This is the visible front of a machine's electrical cabinet. It wraps round both front corners and frames two doors.

Interfaces, with x from the middle, y from the front face and heights from the floor:
- The band above it sets the plan: 2260 wide, outer corners R100.
- Side panels begin at y = 351 on both sides and need a visible gap.
- Its lower edge lines up with theirs at 190. Above it a recess begins, and 565 is the line the side panels follow.
- Doors: the pair reaches x = ±809 and stands between 231.6 and 521.8 high.
- Two steel rails behind it, at 226 to 230 and 523 to 527, carry the doors and can be welded to it.

Expect knocks from feet and trolleys. The hall is dusty and indoors. Make 200 a year.

Seams on the front would show and let dust in, so the skirt is one piece of 2 mm DC01. Laid flat it is about 2870 mm long, which a 3000 mm sheet provides. The laser cuts outline and door opening, and the two corners are rolled to R100 outside. A sharp fold would not follow the band above.

The sheet is 375 mm high and ends at y = 349, which leaves a 2 mm gap to the side panels. The opening is 1624 x 293 mm, so the doors have 3 mm at each side.

Above and below the opening only 42 and 40 mm of sheet remain over a length of 1.6 m. Alone they would flap. The opening's edges therefore lie exactly on the two rails, which stiffen them once welded.

The part in CadQuery (millimetres):

```python
"""Front skirt."""

import cadquery as cq

WIDTH = 2260
SKIN = 2
CORNER_R = 100
SKIRT_Z = (190, 565)
FRONT_END = 349
DOOR_X = 812
DOOR_Z = (230, 523)


def nose(inset, radius):
    """The plan of the machine's front end, so far inside its outer face."""
    return (
        cq.Workplane("XY", origin=(0, inset, SKIRT_Z[0]))
        .box(WIDTH - 2 * inset, FRONT_END - inset, SKIRT_Z[1] - SKIRT_Z[0], centered=(True, False, False))
        .edges("|Z")
        .edges("<Y")
        .fillet(radius)
    )


door = cq.Workplane("XY", origin=(0, 0, DOOR_Z[0])).box(
    2 * DOOR_X, SKIN, DOOR_Z[1] - DOOR_Z[0], centered=(True, False, False)
)

skirt = nose(0, CORNER_R).cut(nose(SKIN, CORNER_R - SKIN)).cut(door)

result = skirt
```
